A robot's cables run through a steel tube and would chafe on its edges as the arm moves. Please design a liner for it.

Measure from the step inside the tube. Outward of the step the bore is 30.5 mm. Inward it is 28.5 mm for 3 mm, and then opens into a 34 mm hole in a casting. At the outer end a screwed-in fitting stops 33 mm from the step.

The liner has to pass two trunks of 11 and 10 mm, two 6 mm air tubes and a 3 mm earth wire. The conduit beyond has a 26 mm bore. It has to stay put without glue or screws, and come out when the fitting is removed. It sees a little grease and no real load. Two per robot make 600 a year.

Acetal slides well against cable jackets and turns cleanly from tube, so 600 a year need no mould.

The bore is 26 mm, the same as the conduit's, so the cables meet no narrower place. The body is 30.3 mm across and the nose 28.3 mm, which leaves 0.1 mm all round in each bore. The shoulder between them rests on the tube's step.

The body ends at 32.7 mm, 0.3 mm short of the fitting. Step and fitting shut it in without any fastener.

The nose is 6 mm long and stands 3 mm out of the steel lip, so the cables bend over plastic rather than over the steel edge. Both ends of the bore have 0.6 mm chamfers. The thinnest wall, at the nose, is 1.15 mm, which is enough for a liner that carries no load.

CAD program (build123d, mm):

```python
"""Cable bush."""

from build123d import *

CONDUIT_BORE = 26
BOSS_H = 45
BOSS_WAY, BOSS_LIP, BOSS_SPIGOT, BOSS_THREAD = 30.5, 28.5, 3, 14


def facing(turn):
    return lambda x=0, y=0, z=0: Pos(x, y, z) * turn


near = facing(Rot(90, 0, 0))


def chamfered(points):
    """The corners of an outline; a third number breaks that corner by so much."""
    out = []
    for before, corner, after in zip(points[-1:] + points[:-1], points, points[1:] + points[:1]):
        here = Vector(*corner[:2])
        ends = [here + (Vector(*p[:2]) - here).normalized() * corner[2] for p in (before, after)] if len(corner) > 2 else [here]
        out += [(round(p.X, 3), round(p.Y, 3)) for p in ends]
    return out


def outline(points):
    """A flat face; a third number rounds that corner."""
    with BuildSketch() as sketch:
        with BuildLine():
            Polyline(*[p[:2] for p in points], close=True)
        make_face()
        for x, y, r in (p for p in points if len(p) > 2):
            fillet(sketch.vertices().sort_by_distance((x, y, 0))[0], r)
    face = sketch.face()
    return face if face.normal_at().Z > 0 else -face


def turned(profile, place=Pos(), mode=Mode.ADD):
    """Revolves the (radius, height) corners about the place's z."""
    revolve(place * near() * outline(chamfered(profile)), Axis.Z.located(place), mode=mode)


BUSH_END, BUSH_NOSE = BOSS_H - BOSS_THREAD + 1.7, -2 * BOSS_SPIGOT
CABLE_BUSH = [(CONDUIT_BORE / 2, BUSH_NOSE, 0.6), (BOSS_LIP / 2 - 0.1, BUSH_NOSE), (BOSS_LIP / 2 - 0.1, 0), (BOSS_WAY / 2 - 0.1, 0),
              (BOSS_WAY / 2 - 0.1, BUSH_END, 0.3), (CONDUIT_BORE / 2, BUSH_END, 0.6)]

with BuildPart() as bush:
    turned(CABLE_BUSH)

result = bush.part
```
